The yellow float on top of an underwater vehicle has two round pockets in the floor of a shallow trough. Each needs a cover that is fitted by hand. Depths are from the trough's floor, mm.

- Pocket: 44 across at the top, 43.1 at the bottom, 8 deep.
- In the middle of its floor is a brass insert with an M8 × 1.25 thread, from 8 to 20.7 deep.
- The trough's floor leaves room for a disc 52 across.
- The pocket may flood; the cover need not seal and carries no sea pressure.
- It lies behind a propeller's duct, in salt water and sun, and must not snag a tether.
- Required each year: 600.

The only fixing is a thread at the bottom of the pocket, so cover and stud are made as one piece. That is a simple turned part, in acetal: it does not corrode, it is light on top of the vehicle, and its thread runs smoothly in brass. It must be a black, UV-stabilised grade, since natural acetal chalks and cracks in the sun.

The disc is 51 across, which laps the pocket's edge by 3.5 and stays inside the trough. It stands only 1.5 proud, with a 0.8 chamfer round the rim, so a tether slides over it. A shoulder below it, 42 across and 2 deep, enters the pocket with about 1 mm all round. Once seated, though, the disc lies flat on the trough's floor and can shut that gap all round. With no other way in for water, at the vehicle's full depth of 305 m the sea's 3.1 MPa could press on the disc with 4.7 kN. Nor would a plain disc give anything to turn it by once it is down, as only 0.7 of its rim stands upright. So two 12 mm holes go right through disc and shoulder, 13 from the axis on opposite sides, with their upper edges rounded by 0.8: they let water in and air out, and take thumb and fingertip to nip the cover up and to loosen it by hand.

The M8 stud reaches 20 deep. That uses 12 mm of the insert and stops 0.7 short of its end, so the disc seats on the trough's floor before the stud touches bottom.

The part is turned and threaded from bar, then held by its stud to face the top, drill the two holes and round their upper edges.

CAD program (build123d, mm):

```python
"""Float cover."""

from build123d import *

COVER_D = 51
COVER_T = 1.5
COVER_POCKET_D = 44
COVER_DEPTH = 8
COVER_THREAD = (8, 1.25)
INSERT_L = 12.7
HOLE_D = 12
HOLES = [(-13, 0), (13, 0)]
ON_BASE = (Align.CENTER, Align.CENTER, Align.MIN)


def boss(d, z0, z1, at=((0, 0),), mode=Mode.ADD):
    with Locations(*[(x, y, min(z0, z1)) for x, y in at]):
        Cylinder(d / 2, abs(z1 - z0), align=ON_BASE, mode=mode)


def rims(part, *circles):
    """The circular edges about Z that have these diameters and heights."""
    return [e for e in part.edges().filter_by(GeomType.CIRCLE) if any(abs(2 * e.radius - d) < 1e-3 and (e.arc_center - Vector(0, 0, z)).length < 1e-3 for d, z in circles)]


STUD_END = 0.7 - COVER_DEPTH - INSERT_L

with BuildPart() as cover:
    boss(COVER_D, 0, COVER_T)
    boss(COVER_POCKET_D - 2, -2, 0)
    boss(COVER_THREAD[0], STUD_END, 0)
    chamfer(rims(cover, (COVER_D, COVER_T), (COVER_THREAD[0], STUD_END)), 0.8)
    boss(HOLE_D, -2, COVER_T, HOLES, Mode.SUBTRACT)  # let water in and air out, and take thumb and fingertip
    fillet([e for e in cover.edges().filter_by(GeomType.CIRCLE) if abs(2 * e.radius - HOLE_D) < 1e-3 and e.arc_center.Z > 0], 0.8)

result = cover.part
```
